A clear acrylic door, 6 mm thick, is opened by a notch in its free edge, and the bare edge is thin to pull on. Design the rim that thickens the notch on the door's flat outer face. From the notch's lower end on the door's edge, the notch runs to a point 32 mm in and 22 mm up, then 78 mm straight up, then back to the edge at 122 mm; its two inner corners have 10 mm radii. A magnet holds the door with 20 N. Fingers must find smooth edges, the view into the chamber should stay open, and the rim must not reach past the door's edge. Make 150 a year.

The rim must look like part of the door and expand with it, so it is clear acrylic too, bonded on. It is flat, so the laser cuts it from 6 mm sheet in one pass and leaves the cut faces smooth and glossy. At 150 a year that needs no tool. The cut leaves every edge square, though, and sharp to the fingers, so those round the outer face and at both ends are broken by 0.5 mm: the laser takes off the ends' corners in the same pass, and a hand scraper does the outer face. The fingers pull from behind, on the notch's edge at the door's inner face, so the door's designer is asked to break that edge by 0.5 mm too. The laser also leaves stress in the acrylic, which crazes under solvent cement or alcohol, so the rim must then be annealed at 80 °C for at least two hours, and cooled slowly, before it is bonded.

Six millimetres doubles the edge to 12 mm. The strip is 7 mm wide all round and follows the notch exactly: the inner corners have its 10 mm radius and the outer ones 17 mm. It hides little of the chamber.

The bond is about 160 mm long and 7 mm wide, roughly 1,100 mm². The magnet's 20 N puts only 0.02 MPa on it, so no screws are needed, and the door keeps no holes that could crack. Both ends are cut square to their legs and stay inside the door's edge.

The part in FreeCAD (millimetres):

```python
"""Door lip: the rim round the door's notch.

The door's free edge lies at x = 324, the notch's lower end at z = 350 and the door's outer face at y = 0; the rim stands out toward -y.
"""

import FreeCAD as App
import Part
from FreeCAD import Vector

Y = Vector(0, 1, 0)
DOOR_LEFT = 324
LIP_W = 7
LIP_T = 6
EDGE_BREAK = 0.5  # wherever fingers touch the rim
DOOR_GRIP = [(DOOR_LEFT, 472), (356, 450), (356, 372), (DOOR_LEFT, 350)]
GRIP_RADIUS = 10


def beside(points, by):
    """An open path of corners square to y, moved to its left."""
    runs = [(b - a).normalize() for a, b in zip(points, points[1:])]
    out = []
    for k, point in enumerate(points):
        before = runs[max(k - 1, 0)]
        after = runs[min(k, len(runs) - 1)]
        out.append(point + (before + after).cross(Y) * (by / (1 + before.dot(after))))
    return out


def upright_edges(shape, x):
    """The edges along y at the given x."""
    return [e for e in shape.Edges
            if abs(e.CenterOfMass.y + LIP_T / 2) < 0.01 and abs(e.CenterOfMass.x - x) < 0.01]


inner = [Vector(x, -LIP_T, z) for x, z in DOOR_GRIP]
corners = inner + beside(inner, LIP_W)[::-1]
lip = Part.Face(Part.makePolygon(corners + [corners[0]])).extrude(Vector(0, LIP_T, 0))

# the bends, inside and outside
grip_right = DOOR_GRIP[1][0]
lip = lip.makeFillet(GRIP_RADIUS, upright_edges(lip, grip_right))
lip = lip.makeFillet(GRIP_RADIUS + LIP_W, upright_edges(lip, grip_right + LIP_W))

front_edges = [e for e in lip.Edges if abs(e.CenterOfMass.y + LIP_T) < 0.01]
end_corners = [e for e in lip.Edges
               if abs(e.CenterOfMass.y + LIP_T / 2) < 0.01 and e.CenterOfMass.x < DOOR_LEFT + LIP_W]
lip = lip.makeChamfer(EDGE_BREAK, front_edges + end_corners)  # the bonded face keeps its edges

result = lip
Part.show(result)
```
